This conductor links the hinge of one switch pole to the upper clip of its fuse, in a 10 kV kiosk substation. Take the clip's M10 bolt as datum; it enters the flat brass end of a post insulator. A second insulator ends in the same plane, with its M10 bolt 130 mm higher. There a silvered copper hinge block is clamped over the conductor. Its foot reaches from 15 below that bolt to 65 above it, and two lips, 3 deep and 30.2 apart, straddle the conductor so that the block can't turn.

An insulating deck lies 69.5 to 75.5 above datum. Its port is 60 wide and 35 deep, centred 2.5 in front of the insulator faces; leave air all round.

Normal current is 2.3 A. A fault brings 12.5 kA for 1 s, peaking at 31 kA, with the next phase 200 away. Unheated cell, -45 to +40 °C. 450 a year.

Both bolts lie in one plane, so a straight piece of round-edged bar does the job: sawn, drilled and tinned. It is 30 x 5 mm. The 30 fits between the hinge block's lips, and the 5 keeps those 3 mm lips off the insulator.

The fault gives 12,500 / 150 = 83 A/mm² for one second. The force between phases is 0.2 x 0.866 x 31.25² / 0.2 = 846 N/m. Over the 130 span that makes 0.846 x 130² / 8 / 750 = 2.4 MPa, so soft aluminium 1350 is strong enough, and copper would only add cost and weight.

The bar is 210 long. It runs 15 past the lower hole and 65 past the upper one, so the block's whole foot lies on it. The holes are 11 for M10. In the deck's port 15 of air remains on every side. Tin protects the joint faces against oxide where aluminium meets copper.

The part in CadQuery (millimetres):

```python
"""Middle bar. The origin is at the clip's bolt, on the insulator's face; X points up, and Z away from the insulators."""

import cadquery as cq

BAR_W, BAR_T, EDGE_R, BAR_HOLE, BAR_END = 30, 5, 1.2, 11, 15  # BAR_END: from the lower hole to the bar's end
FOOT_Z = 1360
FUSE_TOP_Z = 1230
TONGUE = (25, 65)


def straight_bar(reach, far_end=BAR_END):
    """A bar on XY with a hole at the origin and one at reach along X."""
    return (
        cq.Workplane("XY", origin=(-BAR_END, 0, 0))
        .box(BAR_END + reach + far_end, BAR_W, BAR_T, centered=(False, True, False))
        .edges("|X")
        .fillet(EDGE_R)
        .faces(">Z")
        .workplane(origin=(0, 0, 0))
        .pushPoints([(0, 0), (reach, 0)])
        .hole(BAR_HOLE)
    )


def make_middle_bar():
    return straight_bar(FOOT_Z - FUSE_TOP_Z, far_end=TONGUE[1])


result = make_middle_bar()
```
